The rear half of a touch-screen housing closes the case, backs the display and bolts to a mount. Datum is the display's centre at the seam with the front half, whose outline is 322 × 194 mm with 30 mm corners, centred 7 mm low. M3 inserts in the front half sit at (±138, 68), (±138, -82) and (±60, 79). The 235 × 143 mm panel's back lies 0.5 mm ahead of the seam, and its electronics reach 6 mm behind it. Inside the rear wall goes a 3 mm stiffening plate, held by the mount's M3 screws at (±55, -40) and (±55, -15). A cable enters near (0, -27), and a small key switch, 12 × 4 mm, sits in the left edge at y = 0, directly behind the seam. Someone may shove the screen with 100 N. Build 200 yearly.

Electronics, plate and a 2.5 mm wall add up to 11.5 mm. A depth of 13 mm leaves 1.5 mm between plate and electronics. Screw towers and support pins make this a moulding; ABS matches the front half.

The six screws sit at the bottom of wells about 10 mm deep, so short M3 screws clamp only 3 mm of plastic at the seam and their heads are out of sight. Four tapered pins at (±110, ±64) rise 0.5 mm past the seam to the panel's back and take finger pressure there. They are 11 mm tall for that: at 10.5 mm they would stop at the seam, and the panel would have to give 0.5 mm before they helped.

The rear wall is flat where the plate lies, so the plate backs the 2.5 mm of ABS there and spreads a shove to the mount's screws. A 60 × 30 mm port passes the cable. The key's notch is open at the seam, which lets the mould pull straight.

The part in CadQuery (millimetres):

```python
"""Screen back. The origin is the display's centre on the front half's face, 9 mm ahead of the seam; z points toward the viewer."""

from math import radians, tan
import cadquery as cq

SCREEN_W, SCREEN_H, SCREEN_DROP, SCREEN_R, SCREEN_T, BEZEL_T = 322, 194, 7, 30, 22, 9
SCREEN_SCREWS = [(138, 68), (138, -82), (60, 79)]
CLEAR = {3: 3.4, 4: 4.5, 5: 5.5, 6: 6.6}
SIDES = (-1, 1)


def slope(angle):
    return tan(radians(angle))


def both(points):
    """The points on the left and on the right."""
    return [(s * x, y) for x, y in points for s in SIDES]


def level(z):
    return cq.Workplane("XY", origin=(0, 0, z))


def screen_outline(z, inset=0):
    return (
        cq.Sketch()
        .rect(SCREEN_W - 2 * inset, SCREEN_H - 2 * inset)
        .vertices()
        .fillet(SCREEN_R - inset)
        .reset()
        .moved(cq.Location(cq.Vector(0, -SCREEN_DROP, z)))
    )


SCREEN_WALL = 2.5
SCREEN_DRAFT = 1.5
PANEL_T = 6
SIDE_KEY_Z = -11
MOUNT_SCREWS = [(55, -40), (55, -15)]


def screen_half(z, inset=0):
    """From the seam to z, with draft."""
    far = screen_outline(z, inset + abs(z + BEZEL_T) * slope(SCREEN_DRAFT))
    return cq.Workplane("XY").placeSketch(far, screen_outline(-BEZEL_T, inset)).loft(ruled=True)


def cones(d, z0, z1, spots):
    """Drafted pins, d across at z0."""
    h = z1 - z0
    pins = [cq.Solid.makeCone(d / 2, d / 2 - h * slope(1), h, cq.Vector(x, y, z0)) for x, y in spots]
    return cq.Workplane(obj=cq.Compound.makeCompound(pins))


def back_form():
    """With the wells for the screws' heads."""
    return (
        screen_half(-SCREEN_T)
        .faces("<Z")
        .edges()
        .fillet(4)
        .cut(cones(6.6, -SCREEN_T, -BEZEL_T - 3, both(SCREEN_SCREWS)))
    )


t, floor, pins = SCREEN_WALL, SCREEN_WALL - SCREEN_T, both([(110, -64), (110, 64)])

room = (
    screen_half(floor, t)
    .faces("<Z")
    .edges()
    .fillet(4 - t)
    .cut(cones(10.4, floor, -BEZEL_T, both(SCREEN_SCREWS)))
    .cut(cones(3.4, floor, -t - PANEL_T, pins))  # the slim pins back the display
)
room = room.faces("<Z").edges("%CIRCLE").filter(lambda e: e.radius() < 6).fillet(0.8)

screw_holes = (
    level(-SCREEN_T)
    .pushPoints(both(SCREEN_SCREWS + MOUNT_SCREWS))
    .circle(CLEAR[3] / 2)
    .extrude(SCREEN_T - BEZEL_T)
)
screen_port = level(-SCREEN_T).center(0, -27).rect(60, 30).extrude(t).edges("|Z").fillet(8)
side_key = (
    cq.Workplane("YZ", origin=(-SCREEN_W / 2 - 1, 0, 0))
    .polyline([(-6.5, -BEZEL_T), (-6.2, SIDE_KEY_Z - 2.2), (6.2, SIDE_KEY_Z - 2.2), (6.5, -BEZEL_T)])
    .close()
    .extrude(t + 2)
)

result = (
    back_form()
    .cut(room)
    .union(cones(3.4 - 2 * (-BEZEL_T - floor) * slope(1), -BEZEL_T, -t - PANEL_T, pins))  # the pins' tips, from the seam to the display's back
    .cut(screw_holes)
    .cut(screen_port)
    .cut(side_key)
)
```
